The debris basket of a pool cleaner empties through its bottom, which swings open 120° and otherwise holds wet debris, with 30 N as the worst load. From the middle of the inlet chimney's top (x forward), the basket's lower edge lies 9 mm down and measures 106.5 × 188.5 mm; 4 mm hinge pins sit at x −59, 4 mm down, in ears 91.2 to 94.2 mm to either side; and the front wall, its face at x 53.5, has a 30 mm wide window from 16.7 to 22.5 mm up. The chimney is 34 × 144 mm outside and must find its way into the bottom as the basket is lowered; a rubber valve, 148 × 49 mm, lies over the opening on three 4 mm plugs at x −25, 55 mm apart. The basket passes an opening that reaches x 63 in front and x −56 behind, or x −70 from 84 to 104 mm to either side, where the hinge passes. Underwater, 60,000 a year.

Door, inlet seat and catch are one PP moulding, because PP bends repeatedly without cracking.

The plate is 2.5 mm thick with a shallow rim for stiffness. In its middle a raised box sits over the chimney. The box's underside is a funnel with 8° walls, so a basket lowered a little off centre slides into place. The opening in its roof is 26 × 136 mm, which leaves a border for the valve to close on, with three plug holes behind.

The catch is a 30 mm wide tongue up the front wall. Its barb reaches 1.5 mm into the window and rests on the lower edge. Bending 2 mm over 26.2 mm, with a 2 mm root, strains it 1.5 × 2 × 2 / 26.2² = 0.9%, little for PP. Its tip leans outward for the thumb and ends at x 59.

Two lugs turn on the hinge pins. Their heels meet the basket at 120° and stop the door. Lugs that ended level with the plate's underside would be too weak for this: each would join the plate through a neck 3.2 mm wide and 2.5 mm deep, and a push of 10 N on the open door's free edge, 106 mm away, would load it with 10 × 106 / 2 / 3.3 = 160 MPa, where PP yields at about 30. So each lug reaches 4 mm lower, level with the rim, and runs on as a rib 20 mm inward under the plate; the neck, 6.5 mm deep, sees 10 × 106 / 2 / 22.5 = 24 MPa.

The model, in CadQuery:

```python
"""Basket bottom, closed.

X (forward) and Y count from the middle of the inlet, and Z counts up from the pool's floor, so that the chimney's top lies at z = 42.
"""

import math
import cadquery as cq

RIGHT, LEFT = -1, 1
SIDES = (RIGHT, LEFT)
FAR = 400  # beyond every face of the cleaner
DRAFT, RIB_DRAFT, SHUT_OFF = 1, 0.6, 3  # SHUT_OFF: the lean of an edge along which one half of the mould slides shut on the other
WALL = 2.5
PIN_RUN = 4.5
PLUG_D = 4
INLET_L = 140
INLET_W = 30
INLET_Z = 42
BASKET_L = 192
BASKET_W = 110
BASKET_CORNER = 6
BASKET_Z = 33
LEDGE_Z = 200
DOOR_HINGE, DOOR_R, DOOR_HEEL, DOOR_RANGE, DOOR_Z, DOOR_EAR = (-59, 38), 4.5, 7, 120, 32.8, (91.2, 94.2)
CATCH_W = 30
CATCH_T = 1.6
CATCH_X = 54
CATCH_Z = 59
CATCH_TOP = 70
CATCH_BITE = 2
CATCH_TAB = 3.4
VALVE_L = 148
VALVE_X = (-30, 19)
VALVE_PLUG_X = -25
VALVE_PLUGS = (-55, 0, 55)


def lean(length, angle=RIB_DRAFT):
    """How far a drafted face leans in over a length."""
    return abs(length) * math.tan(math.radians(angle))


def block(x0, x1, y0, y1, z0, z1, r=0, draft=0):
    """A block with corner radius r that has its sizes at z0 and narrows toward z1."""
    outline = cq.Sketch().rect(abs(x1 - x0), abs(y1 - y0))
    if r:
        outline = outline.vertices().fillet(r)
    plane = cq.Plane(((x0 + x1) / 2, (y0 + y1) / 2, z0), (1, 0, 0), (0, 0, z1 - z0))
    return cq.Workplane(plane).placeSketch(outline).extrude(abs(z1 - z0), taper=draft)


def across(outline):
    """An (x, z) outline drawn out along Y."""
    return cq.Workplane("XZ").polyline(outline).close().extrude(FAR, both=True)


def under_barb():
    """The room under the barb of the bottom's catch, which runs on down through a window."""
    root, foot, bite = DOOR_Z - WALL, DOOR_Z - WALL - 4, CATCH_X - CATCH_BITE
    half = CATCH_W / 2 + lean(root - foot, SHUT_OFF)
    room = across([(bite - lean(CATCH_Z - foot, SHUT_OFF), foot), (CATCH_X + lean(CATCH_Z - foot), foot), (CATCH_X, CATCH_Z), (bite, CATCH_Z)])
    return room.intersect(block(0, FAR, -half, half, foot, CATCH_TOP, draft=SHUT_OFF))


(x, z), under_side = DOOR_HINGE, DOOR_Z - WALL
half_w, half_l = (size / 2 - lean(LEDGE_Z - BASKET_Z) for size in (BASKET_W, BASKET_L))
wall = BASKET_W / 2 - lean(LEDGE_Z - z - DOOR_HEEL)
reach, swing = -wall - x, math.radians(DOOR_RANGE)
heel_x = x + reach * math.cos(swing) - DOOR_HEEL * math.sin(swing)  # it meets the frame when the bottom is open
heel_z = z + reach * math.sin(swing) + DOOR_HEEL * math.cos(swing)
inside, bite, funnel = CATCH_X + lean(CATCH_Z - under_side), CATCH_X - CATCH_BITE, INLET_W / 2 + WALL + 2

catch = across([
    (inside, under_side), (inside + CATCH_T + 0.4, under_side), (CATCH_X + CATCH_T, CATCH_Z + 4.5), (CATCH_X + CATCH_TAB + CATCH_T, CATCH_TOP - 0.6),
    (CATCH_X + CATCH_TAB + CATCH_T - 0.1, CATCH_TOP), (CATCH_X + CATCH_TAB, CATCH_TOP), (CATCH_X, CATCH_Z + 4.5),
    (bite, CATCH_Z + 0.6), (bite, CATCH_Z), (CATCH_X, CATCH_Z),
]).intersect(block(0, FAR, -CATCH_W / 2, CATCH_W / 2, under_side, CATCH_TOP + 1, draft=SHUT_OFF))

lug = across([
    (heel_x - 0.2, under_side), (1 - half_w, under_side), (1 - half_w, DOOR_Z), (x + DOOR_R + 0.2, DOOR_Z),
    (x + DOOR_R - 0.1, z), (x - 1.5, z + DOOR_R - 0.3), (heel_x, heel_z),
]).union(cq.Workplane("XZ").moveTo(x, z).circle(DOOR_R).extrude(FAR, both=True))

bottom = (
    block(-half_w, half_w, -half_l, half_l, DOOR_Z, under_side - 4, BASKET_CORNER, DRAFT)
    .cut(block(2 - half_w, half_w - 2, 2 - half_l, half_l - 2, under_side - 4, under_side, BASKET_CORNER - 2, DRAFT))
    .union(block(half_w - 1, inside + CATCH_T + 1, -CATCH_W / 2 - 5, CATCH_W / 2 + 5, DOOR_Z, under_side))
    .union(block(VALVE_X[0] - 2, VALVE_X[1] + 2, -VALVE_L / 2 - 3, VALVE_L / 2 + 3, DOOR_Z, INLET_Z + WALL, 6, DRAFT))
    .cut(block(-funnel, funnel, -VALVE_L / 2 - 0.5, VALVE_L / 2 + 0.5, under_side, INLET_Z, 5, 8))  # a funnel that centres it on the inlet
    .cut(block(VALVE_X[0] + 0.5, -funnel - 1.8, -VALVE_L / 2 - 0.5, VALVE_L / 2 + 0.5, under_side, INLET_Z, 3, DRAFT))
    .cut(block(2 - INLET_W / 2, INLET_W / 2 - 2, 2 - INLET_L / 2, INLET_L / 2 - 2, INLET_Z, INLET_Z + WALL, 3))
    .cut(
        cq.Workplane("XY", origin=(0, 0, INLET_Z))
        .pushPoints([(VALVE_PLUG_X, y) for y in VALVE_PLUGS])
        .circle((PLUG_D + 0.2) / 2)
        .extrude(WALL)
    )
)
for s in SIDES:
    y0, y1 = s * (DOOR_EAR[0] - 3.6), s * (DOOR_EAR[0] - 0.4)
    bottom = bottom.union(lug.intersect(block(x - 20, x + 20, y0, y1, under_side, z + 12, draft=RIB_DRAFT)))
    # they reach as low as the rim and run on under the plate as ribs
    bottom = bottom.union(block(heel_x - 0.2, 20 - half_w, y0, y1, under_side, under_side - 4, draft=RIB_DRAFT))
bottom = (
    bottom.cut(cq.Workplane("XZ").moveTo(x, z).circle(PIN_RUN / 2).extrude(FAR, both=True))
    .cut(under_barb())
    .union(catch)
)

result = bottom
```
